- Interlock catch over a slide-out motor starter. Switching on raises a steel bolt, 15 x 3 mm, from the starter's top.
- Datum: doors' face (y), bolt's tip at off (z). At on the tip stands at z 18.8.
- Starter home: bolt at y 26 to 29. In test it is 35 mm further forward, with the power contacts' tips 13 mm off the bars.
- Wanted: no drawing out while on, no switching on again until the contacts are off the bars, no pushing home while on.
- It mounts on the front face, y 29, of a shelf's 20 mm lip, which starts at z 2, or z 7 on one shelf in three. Where the bolt rises, the lip is cut away 18 mm wide.
- The shut door's sheet ends at y 2 and its flange at y 20, underside z 7.5. Over the top starter, where the lip starts at z 7, a filler bar takes up y 0 to 25 and z 12 to 22; over the others the next door starts at z 14.5, as deep as the first. A door link passes at z 17.8.
- Loads: 200 N pull on the starter; 200 N on the handle's 33.5 mm arm lifts the bolt, through a 12 mm pinion, with 560 N.
- 1,200 a year, indoors.

An angle of 3 mm steel does all three jobs. It is laser cut, bent once and welded to the shelf's lip; both are then zinc plated.

- Its floor lies 2 mm above the bolt's tip at off, under the door's flange. A window 18 mm wide lets the bolt rise at home. Drawn 3.5 mm, a raised bolt meets the window's front edge. On the top starter it meets the filler bar first, after 1 mm.
- From the window's front edge to y 4 the floor is solid, so the bolt can't rise again until the starter is drawn 25 mm, with its contacts off the bars.
- In test, with the next door shut, the bolt rises freely ahead of the floor. Pushed home while on, it meets the front edge after 10 mm, with the contacts' tips still 3 mm off the bars. The filler bar, or the next door if that is shut, stops it sooner, after 6 mm. On the two lower starters the next door must be shut before switching on in test: wide open, its link lies across the bolt's way at z 17.8 and stops it 1 mm short.
- The length of 170 mm spreads the lift. At the fold, 560 x 20.5 / (152 x 3² / 6) = 50 MPa if all of it shares. At 40 mm long it would be about 350 MPa, past the steel's 235.
- The upright leg ends at z 16.5, under the door link.

The model, in FreeCAD:

```python
"""Bolt keeper. On the lip of the shelf over a unit. A raised bolt can neither leave its window nor pass its front edge.
y runs from the doors' face; z 0 is the floor's underside, 2 above the bolt's tip at off."""

import math

import FreeCAD as App
import Part
from FreeCAD import Vector

SHELF_FRONT = 29
BOLT_W = 15
KEEPER_W = 170
KEEPER_H = 14.5
KEEPER_T = 3
KEEPER_FRONT = 4
KEEPER_WINDOW_W, KEEPER_WINDOW_Y = BOLT_W + 3, 22.5


def point(y, z):
    """A point of the section, at the low end in x."""
    return Vector(-KEEPER_W / 2, y, z)


# The section of a strip KEEPER_T thick, folded with an inside radius of one thickness
r_in, r_out = KEEPER_T, 2 * KEEPER_T
bend_y, bend_z = SHELF_FRONT - r_out, r_out
c = math.sqrt(0.5)

outer_bend = Part.Arc(
    point(bend_y, 0),
    point(bend_y + r_out * c, bend_z - r_out * c),
    point(SHELF_FRONT, bend_z),
)
inner_bend = Part.Arc(
    point(SHELF_FRONT - KEEPER_T, bend_z),
    point(bend_y + r_in * c, bend_z - r_in * c),
    point(bend_y, KEEPER_T),
)
section = Part.Wire([
    Part.LineSegment(point(KEEPER_FRONT, 0), point(bend_y, 0)).toShape(),
    outer_bend.toShape(),
    Part.LineSegment(point(SHELF_FRONT, bend_z), point(SHELF_FRONT, KEEPER_H)).toShape(),
    Part.LineSegment(point(SHELF_FRONT, KEEPER_H), point(SHELF_FRONT - KEEPER_T, KEEPER_H)).toShape(),
    Part.LineSegment(point(SHELF_FRONT - KEEPER_T, KEEPER_H), point(SHELF_FRONT - KEEPER_T, bend_z)).toShape(),
    inner_bend.toShape(),
    Part.LineSegment(point(bend_y, KEEPER_T), point(KEEPER_FRONT, KEEPER_T)).toShape(),
    Part.LineSegment(point(KEEPER_FRONT, KEEPER_T), point(KEEPER_FRONT, 0)).toShape(),
])
keeper = Part.Face(section).extrude(Vector(KEEPER_W, 0, 0))

window = Part.makeBox(
    KEEPER_WINDOW_W, SHELF_FRONT - KEEPER_WINDOW_Y, KEEPER_H,
    Vector(-KEEPER_WINDOW_W / 2, KEEPER_WINDOW_Y, 0),
)
keeper = keeper.cut(window)

result = keeper
Part.show(result)
```
